Outer roof sheet for a wall-hung electrical cabinet, 700 mm wide and 400 mm deep. Heights count from the cabinet's underside, depths from its front.

- It joins a level soffit sheet of 746.8 × 476.8 mm, whose underside is at height 702. The soffit runs from 53.4 mm ahead of the cabinet's front to 423.4 mm behind it.
- Warm air rises through two screens, their tops at height 708.5, between depths 185 and 275. It flows forward above the soffit to slots 35 mm ahead of the front.
- The door's top edge, at height 695, swings out beneath the front eave.
- The building's wall is at depth 435. Rain must run to the back and drip free of wall and cabinet.
- Room above: up to height 800.
- It bears rain and wind only; the cabinet is lifted with the roof off.
- -25 to 45 °C, never repainted.
- 200 a year.

Rain has to leave at the back, and water must not creep along the soffit to the cabinet. A shallow pan, 750 × 480 mm with flanges 26 mm deep, does both when it is welded on at a slope of 1.5°.

At mid-depth its top is 17 mm above the soffit's underside, so the flanges hang 9 mm below it. The slope changes that by 6.3 mm at each end. In front the drip edge is about 3 mm deep, which leaves 4 mm over the swinging door; at the back it is 15 mm. The rear flange stays almost 10 mm off the building's wall, so drops fall free.

The slope also gives air the most height in front, where it leaves. The tightest place, over the rear edge of the screens, still has 6.6 mm.

The pan is laser-cut from 1.5 mm stainless 304 and bent on four sides. Its corners have small round reliefs and overlap, and are welded shut and ground. Bare stainless steel has no paint to fail at those edges.

The model, in build123d:

```python
"""Roof. A shallow pan; it is welded on the soffit aslant, so that rain runs to the back.

It is drawn level. Its origin is on the soffit's underside at mid-depth: height 702, depth 185; y runs to the back.
"""

from build123d import *

SKIN = 1.5
SEAM = 0.1  # root gap; the seams and bend reliefs of shell, roof and door are welded tight and ground, but drawn open
BODY_D = 400
ROOF_W = 750
EAVE_FRONT = 55
EAVE_BACK = 25
ROOF_D = EAVE_FRONT + BODY_D + EAVE_BACK
ROOF_H = 26  # its flanges hang below the soffit all round, as a drip edge
ROOF_RISE = 17  # of its middle above the soffit
UP = (Align.CENTER, Align.CENTER, Align.MIN)
SIDES = (-1, 1)


def folded(plane, t, *corners):
    """Section of a folded sheet that lies to the left of the line through the corners; inside bend radius t."""
    near = [Vector(c) for c in corners]
    ways = [(b - a).normalized() for a, b in zip(near, near[1:])]
    lefts = [Vector(-w.Y, w.X) for w in ways]
    far = [p + (a + b) * (t / (1 + a.dot(b))) for p, a, b in zip(near, lefts[:1] + lefts, lefts + lefts[-1:])]
    with BuildSketch(plane) as section:
        Polygon(*near, *far[::-1], align=None)
        for k in range(1, len(near) - 1):
            outer, inner = (near[k], far[k]) if ways[k - 1].cross(ways[k]).Z > 0 else (far[k], near[k])
            fillet(section.vertices().sort_by_distance(outer)[0], 2 * t)
            fillet(section.vertices().sort_by_distance(inner)[0], t)
    return section.sketch


def pan(w, h, depth, t=SKIN):
    """A sheet with its outer face on z = 0 and four flanges folded down; the corners have round reliefs and lap for welding."""
    bend, relief = 2 * t, t / 2
    with BuildPart() as sheet:
        with BuildSketch() as flat:
            Rectangle(w - 2 * bend, h - 2 * bend)
            with Locations(*flat.vertices()):
                Circle(relief, mode=Mode.SUBTRACT)
        extrude(amount=-t)
        extrude(folded(Plane.XZ, t, (w / 2, -depth), (w / 2, 0), (-w / 2, 0), (-w / 2, -depth)), h / 2 - bend - relief, both=True)
        extrude(folded(Plane.YZ, t, (h / 2, -depth), (h / 2, 0), (-h / 2, 0), (-h / 2, -depth)), w / 2 - bend - relief, both=True)
        with Locations(*[(side * (w - t) / 2, 0, -depth) for side in SIDES]):
            Box(t, h - 2 * t - 4 * SEAM, depth - bend - relief, align=UP)
        with Locations(*[(0, side * (h - t) / 2, -depth) for side in SIDES]):
            Box(w - t, t, depth - bend - relief, align=UP)
    return sheet.part


with BuildPart() as roof:
    with Locations((0, 0, ROOF_RISE)):
        add(pan(ROOF_W, ROOF_D, ROOF_H))

result = roof.part
```
